Air moves a truck pump's valve spool to raise or lower, and one spring brings it back to hold. This part links air, spring and spool. Millimetres forward of the valve housing, at hold.

- Spool: 24.98 diameter, inside the part, ending at 101; 12.6 clevis pin at 90.5, with 29.2 between head and clip. Stroke 12.7 each way.
- Cylinder: bore 41 from 61.5 to 114.5; behind it a 44 spring room with a shoulder at 60.
- Spring: 35.5 inside, between two loose washers of 30.3 bore. At hold they rest on the shoulder at 60 and on a cup's rim at 18. Either stroke must compress it, to 291 N.
- A 1.5 snap ring for a 30 shaft is available.
- The cup's floor, at 1.5, ends the rearward stroke.
- Air: 8 bar on either side, sealed at the cylinder by a 36 x 2.5 O-ring, and inside the part by a 21 x 2.5 O-ring in the spool's own groove, from 24.7 to 28.
- Damp air.
- 3,000 a year.

One spring must resist both strokes, so the part carries it on a 30 mm skirt between two catches. Forward, a snap ring at 18 takes the rear washer along; rearward, the step at 60 pushes the front one.

The skirt ends at 14.2, exactly 12.7 from the cup's floor, and so forms the rearward stop. There 8 bar pushes with 0.8 × π/4 × 41² = 1,056 N, less 291 from the spring. On the skirt's 132 mm² end that is 5.8 MPa.

With stresses so low, 6061-T6 aluminium is strong enough. It turns easily and doesn't rust in damp air.

The land is 40.7 mm across. Its O-ring groove starts at 74.2, so at the rearward stop it lies at 61.5, just inside the full bore. The front end reaches 113.7 in raise, 0.8 short of the bore's end.

Two flats, 29 mm apart, seat the clevis pin's head and clip. The 25.05 mm bore slides over the spool.

The part in build123d (millimetres):

```python
"""Piston."""

from build123d import *

EDGE = 0.5
CORD_W = 3.3
SLIDING_DEPTH = 2.2
CUP_PILOT = 1.5
STROKE = 12.7
EYE_D = 12.7
EYE_Z = -90.5
SPOOL_FRONT = -101
AIR_BORE = 41
AIR_SHOULDER = 60
CUP_L = 19.5
CUP_FLOOR = 3
SKIRT_RING = 1.5
CUP_END, SKIRT_END = CUP_L - CUP_PILOT, CUP_FLOOR - CUP_PILOT + STROKE
PISTON_D, PISTON_BORE, PISTON_LAND, PISTON_GROOVE, SKIRT_D, SKIRT_GROOVE = 40.7, 25.05, (71.5, 80), 74.2, 30, 29
PISTON_HEAD = 35
PISTON_FLATS = 29


def rod(d, start, end, places=((0, 0),), mode=Mode.ADD):
    with Locations(*[(x, y, (start + end) / 2) for x, y in places]):
        Cylinder(d / 2, abs(end - start), mode=mode)


def bore(d, start, end, places=((0, 0),)):
    rod(d, start, end, places, Mode.SUBTRACT)


def groove(root_d, start, width):
    add(Pos(0, 0, start) * (Solid.make_cylinder(root_d, width) - Solid.make_cylinder(root_d / 2, width)), mode=Mode.SUBTRACT)


def cross_hole(d, z, rotation=0):
    with Locations(Location((0, 0, z), (0, 0, rotation))):
        Cylinder(d / 2, 100, rotation=(0, 90, 0), mode=Mode.SUBTRACT)


def flats(width, start, end):
    with Locations(*[(side * (width / 2 + 10), 0, (start + end) / 2) for side in (1, -1)]):
        Box(20, 60, abs(end - start), mode=Mode.SUBTRACT)


def rims(part, *circles):
    """The round edges of a turned piece that lie at (diameter, z)."""
    return [e for e in part.edges().filter_by(GeomType.CIRCLE) if any(abs(2 * e.radius - d) + abs(e.arc_center.Z - z) < 1e-3 for d, z in circles)]


tail, head = SKIRT_END, -SPOOL_FRONT
with BuildPart() as piston:
    rod(SKIRT_D, tail, AIR_SHOULDER)
    rod(PISTON_HEAD, AIR_SHOULDER, head)
    rod(PISTON_D, *PISTON_LAND)
    bore(PISTON_BORE, tail, head)
    chamfer(rims(piston, (PISTON_BORE, tail)), 1)
    chamfer(rims(piston, (PISTON_D, PISTON_LAND[0]), (PISTON_D, PISTON_LAND[1]), (PISTON_HEAD, head)), EDGE)
    groove(AIR_BORE - 2 * SLIDING_DEPTH, PISTON_GROOVE, CORD_W)
    groove(SKIRT_GROOVE, CUP_END - SKIRT_RING - 0.1, SKIRT_RING + 0.1)
    flats(PISTON_FLATS, PISTON_LAND[1], head)
    cross_hole(EYE_D, -EYE_Z)

result = piston.part
```
